Please design one blade of a three-blade toy propeller that blows forward, away from its motor. Seen from the front it turns clockwise. It runs at 9,800 rpm on about 1.3 mN m for all three; allow 10,400 rpm. Children will touch it.

Datum is the hub's rear plane on the axis, with heights forward. The hub is a hollow cone, 21 mm across at the datum and 18.6 at height 14. Its hollow is 18.4 mm across at the datum and 15 at height 12.2. Each blade may use 76° of the wall, through a notch open to the rear that will be cut to suit your root. Inside, keep outside radius 5. A ring closes the hub behind the root, with its front face at height 1.1.

The floor is 44 mm from the axis. Nothing fixed comes nearer than 8.5 mm behind the datum. Three per car make 60,000 a year.

Polypropylene bends rather than splinters and is kinder to fingers than a stiff plastic, and the longer edges are rounded to 0.3 mm. The blade is injection moulded, parted along the middle of its twisted sheet.

It reaches almost 30 mm from the axis, which leaves about 14 mm to the floor. The pitch falls from 27° at radius 10 to 21° at radius 25, because the outer part moves faster through the same stream of air. The hollow side faces forward, the way it blows. The sheet thins from 2.6 to 1.4 mm over that length, which keeps mass near the root.

About 0.77 g centred at 15 mm pulls 14 N at 10,400 rpm. The sheet therefore runs on through the hub's wall across 76°, at full thickness but for up to 0.6 mm that the ring's face takes off the leading corner, and a hook 1.5 mm high catches behind it. The ring then shuts the root in. Elsewhere the blade stands 0.8 mm off the hub, and the corners where it widens are rounded to the same radius.

The part in CadQuery (millimetres):

```python
"""Propeller blade. At 10,400 rpm it pulls 14 N, and the corners of its root bear 5 MPa."""

import math
import cadquery as cq

GRID = 10
DRAFT = 0.6
INSIDE_R = 0.5  # at the floors of pockets
HUB_L = 14
HUB_D = 21
HUB_NOSE_D = 18.6
HUB_NOSE_T = 1.8
HUB_MOUTH_D, HUB_ROOM_D, HUB_RING_T = 18.4, 15, 1.1
HUB_FLOOR = 10.4
HUB_FLOOR_D = 11.6
BLADE_OUTLINE = [(2.5, 0), (4.5, 6.8), (9, 9.2), (16, 9.6), (22, 8), (27, 3.6), (29.3, -4), (23.8, -10.2), (16, -11.6), (7, -8.4)]
BLADE_ROWS = [(-5, 2.8, 32, 10, 4), (10, 4.5, 27, 14, 2.6), (25, 11.4, 21, 24, 1.4), (40, 23.8, 15, 80, 1.2)]
BLADE_CHORD = 44  # of the sheet that the outline is cut from
BLADE_EDGE = 0.3
ROOT_ARC, ROOT_IN, ROOT_HOOK = 76, 5.6, 1.5  # degrees of the hub's wall that a root takes, its inner end, its hook's height
ROOT_R = 0.8  # where the root widens to the blade, which stands as far off the hub
ROOT_PLAY, CEMENT = 0.08, 0.04  # behind the hub's wall; bond line


def slope(angle):
    return math.tan(math.radians(angle))


def hub_room(less=0.0):
    """The hub's hollow, open to the rear"""
    top, floor = HUB_L - HUB_NOSE_T, HUB_FLOOR_D / 2
    return (
        cq.Workplane("XZ")
        .polyline([(0, 0), (HUB_MOUTH_D / 2 - less, 0), (HUB_ROOM_D / 2 - less, top), (floor + 0.2, top), (floor, HUB_FLOOR), (0, HUB_FLOOR)])
        .close()
        .revolve(360, (0, 0, 0), (0, 1, 0))
        .faces(">Z")
        .edges()
        .fillet(INSIDE_R)
    )


def root_sector(more=0.0):
    """The wedge about +x that a blade's root takes, wider by more on each side, with draft toward the nose."""
    half = math.radians(ROOT_ARC / 2)
    apex = -(more + HUB_FLOOR * slope(DRAFT)) / math.sin(half)
    return (
        cq.Workplane("XY")
        .polyline([(apex, 0), (HUB_D, (apex - HUB_D) * math.tan(half)), (HUB_D, (HUB_D - apex) * math.tan(half))])
        .close()
        .extrude(HUB_L, taper=DRAFT)
    )


def blade_sheet(below, above):
    """The cupped and twisted sheet of a blade, between two multiples of its half thickness from its middle."""
    sections, half = [], BLADE_CHORD / 2
    for radius, height, pitch, cup, thickness in BLADE_ROWS:
        sag, rise = half ** 2 / 2 / cup, half * slope(pitch)
        curves = [[(y, height + z + k * thickness / 2) for y, z in ((-half, sag - rise), (0, -sag), (half, sag + rise))] for k in (below, above)]
        section = (
            cq.Workplane("YZ", origin=(radius, 0, 0))
            .bezier(curves[0])
            .lineTo(*curves[1][-1])
            .bezier(curves[1][::-1])
            .close()
        )
        sections.append(section.val())
    return cq.Workplane(obj=cq.Solid.makeLoft(sections))


def root_relief(z):
    """What a blade leaves free round the hub at the height z: all but its root's wedge, with round corners."""
    half, r = ROOT_ARC / 2, HUB_D / 2 - (HUB_D - HUB_NOSE_D) / 2 * z / HUB_L + ROOT_R
    relief = (
        cq.Sketch()
        .arc((0.0, 0.0), r, half, 360.0 - ROOT_ARC)
        .segment((0.0, 0.0))
        .close()
        .assemble()
        .vertices(">X")
        .fillet(ROOT_R)
    )
    return relief.moved(cq.Location(cq.Vector(0, 0, z)))


blade = (
    cq.Workplane("XY", origin=(0, 0, -HUB_L))
    .spline(BLADE_OUTLINE, periodic=True, makeWire=True)
    .extrude(4 * HUB_L)
    .intersect(blade_sheet(-1, 1))
)
blade = blade.edges().filter(lambda e: e.Length() > GRID).fillet(BLADE_EDGE)

# The sheet runs on through the hub's wall, hooks behind it and lies on the ring
root = (
    blade_sheet(0, 1 + 2 * ROOT_HOOK / BLADE_ROWS[1][4])
    .intersect(hub_room(ROOT_PLAY))
    .intersect(root_sector())
)
relief = cq.Workplane("XY").placeSketch(root_relief(0), root_relief(HUB_L)).loft()
room = cq.Workplane("XY", origin=(ROOT_IN, 0, HUB_RING_T + CEMENT)).box(4 * GRID, 4 * GRID, 4 * GRID, centered=(False, True, False))

result = blade.union(root).cut(relief).intersect(room)
```
